A steel cross tube joins the two handrail arms of a treadmill in full view of the user. It needs a cover. Datum: the tube's axis seen from above, and the level of the seam in the arms' covers.

- Tube: 25.4 mm square, its corners rounded to 3.2 mm, its top 14 mm above the seam. Three clearance holes for 4.2 mm screws go through it vertically, at the middle and 280 mm either side.
- Arm covers: inner faces 353 mm either side of the middle. The tube runs on through them.
- The console turns right behind the cover. It sweeps a radius of 88 mm about an axis 109 mm behind the tube and 25 mm above the seam.
- Touched and leaned on by hand; sweat; no screws visible from above.
- 10,000 a year.

I make this an ABS injection moulding with a 3 mm wall, open underneath so that it drops over the tube. It is 704 mm long, which leaves 1 mm to each arm cover.

The console decides the rear face. It sweeps to 21 mm behind the tube's axis at its widest. The cover starts 21 mm back at the seam and drafts inward by 2 degrees, so it is about a millimetre clear at that height. Toward the front it reaches 108 mm, with a raised ledge 60 mm above the seam.

Three bosses hang from the roof and stand on the tube's top, so a hand that leans right above the tube presses on steel. The ledge reaches further: its middle is 77 mm ahead of the tube's axis, with nothing under it. A lean of 200 N there would put 15.4 N·m on the three bosses alone, about 73 MPa at their roots, and ABS yields at about 40. So two ribs join each boss, from the rear wall to the front wall, and stand on the tube's top, which is flat for 19 mm between its rounded corners. They are 2 mm thick there, and their edges alone would crush under a hand beside one boss, so a foot 40 mm long and 2 mm wide runs across them at the front of that flat. The cover tips about this foot, 8.5 mm ahead of the axis, and the screws hold it down with about 1,610 N in all. Shared evenly that is 540 N each, but a hand beside one boss can put nearly all of it on that screw: about 14 MPa of shear on its 9 mm of full thread, where ABS bears about 23. The foot there then bears about 23 MPa. The two ribs, with the 40 mm of roof above the foot, bend to about 33 at their lower edges, which is under the 40 but not by much. The 38 mm screws come up through the tube and bite about 12 mm into the bosses, and nothing shows from above. The bosses are cored so that the roof sinks less. Their walls are still 2.9 mm thick at the root, about as thick as the roof, and 3.4 where a rib joins them. The ribs thicken with their draft to 2.7 under the ledge. So marks can show above bosses and ribs, and the top wants a grained finish.

A notch at each end lets the tube pass. Both are open at the bottom, so the mould needs no slides.

The model, in CadQuery:

```python
"""Bridge."""

from math import cos, radians, tan

import cadquery as cq

Z = cq.Vector(0, 0, 1)
ARM_BOX = dict(type="box", w=38.1, h=25.4, wall=3, r=4)
WALL = 3
PILOT = 3.4
BOSS = 8.4
ARM_Z = 947
ARM_SEAM = 952
ARM_TOP = ARM_Z + ARM_BOX["w"] / 2
BRIDGE_SCREWS = (-280, 0, 280)
RIB = 2  # at the tube; the draft thickens it toward the roof
FLAT = 25.4 / 2 - 3.2  # half the flat of the tube's top


def rect(x0, x1, y0, y1, r=0):
    return [(x0, y0, r), (x1, y0, r), (x1, y1, r), (x0, y1, r)]


def outline(corners, z, inset=0):
    """A wire at z through convex corners (x, y, radius), counter-clockwise, drawn in by inset."""
    points, runs = [cq.Vector(x, y, z) for x, y, _ in corners], []
    for k, point in enumerate(points):
        a = (point - points[k - 1]).normalized()
        b = (points[(k + 1) % len(points)] - point).normalized()
        turn, inward = a.getAngle(b), Z.cross(a + b).normalized()
        corner = point + inward * (inset / cos(turn / 2))
        r = corners[k][2] - inset
        reach, rise = r * tan(turn / 2), r / cos(turn / 2) - r
        runs.append((corner - a * reach, corner + inward * rise, corner + b * reach))
    edges = []
    for run, following in zip(runs, runs[1:] + runs[:1]):
        edges.append(cq.Edge.makeThreePointArc(*run))
        edges.append(cq.Edge.makeLine(run[-1], following[0]))
    return cq.Wire.assembleEdges(edges)


def slab(corners, z0, z1, draft, edge, inset=0):
    """A solid from z0 that narrows by draft toward z1, where its edge is rounded.
    With inset it is the room inside a shell of that wall, and runs past the rim."""
    heights = (z0 - inset, z1 - inset)
    sections = [outline(corners, z, inset + (z - z0) * tan(radians(draft))) for z in heights]
    solid = cq.Workplane(obj=cq.Solid.makeLoft(sections, True))
    return solid.faces(">Z").edges().fillet(edge - inset)


def boss(x, y, root, tip, d=BOSS, pilot=PILOT):
    """A screw boss, d across at its tip, cored down to the wall that it stands on."""
    height = root - tip
    peg = cq.Solid.makeCone(d / 2, d / 2 + height * tan(radians(1)), height, cq.Vector(x, y, tip), Z)
    core = cq.Solid.makeCone(pilot / 2, pilot / 2 - height * tan(radians(0.5)), height, cq.Vector(x, y, tip), Z)
    return cq.Workplane(obj=peg).cut(cq.Workplane(obj=core))


def bridge_body(inset=0):
    ledge = [(-343, 52, 8), (343, 52, 8), (343, 92, 14), (0, 104, 4000), (-343, 92, 14)]
    return slab(rect(-352, 352, -21, 108, 5), 0, 34, 2, 5, inset).union(slab(ledge, 30, 60, 8, 7, inset))


def rib(x0, x1, y0, y1):
    """A rib from the tube's top up into the roof, thicker upward by its draft."""
    tip = ARM_TOP - ARM_SEAM
    sections = [outline(rect(x0, x1, y0, y1, 0.5), z, (tip - z) * tan(radians(0.5))) for z in (tip, 60)]
    return cq.Workplane(obj=cq.Solid.makeLoft(sections, True))


def bridge_ribs():
    """Two ribs that join each boss and run from wall to wall, and a foot across them on the front of the tube's flat."""
    across = [rib(x + s * 3.8 - RIB / 2, x + s * 3.8 + RIB / 2, -30, 120) for x in BRIDGE_SCREWS for s in (-1, 1)]
    return across + [rib(x - 20, x + 20, FLAT - RIB, FLAT) for x in BRIDGE_SCREWS]


def bridge_cuts():
    return (
        cq.Workplane("XY", origin=(0, 0, -1))
        .pushPoints([(-350, 0), (350, 0)])
        .rect(20, 29)
        .extrude(ARM_TOP + 2 - ARM_SEAM + 1, taper=1)
    )


room = bridge_body(WALL)
for piece in bridge_ribs():  # what the room leaves out stays as ribs
    room = room.cut(piece)

cover = bridge_body().cut(room).cut(bridge_cuts())
for x in BRIDGE_SCREWS:
    cover = cover.union(boss(x, 0, 32, ARM_TOP - ARM_SEAM))

result = cover
```
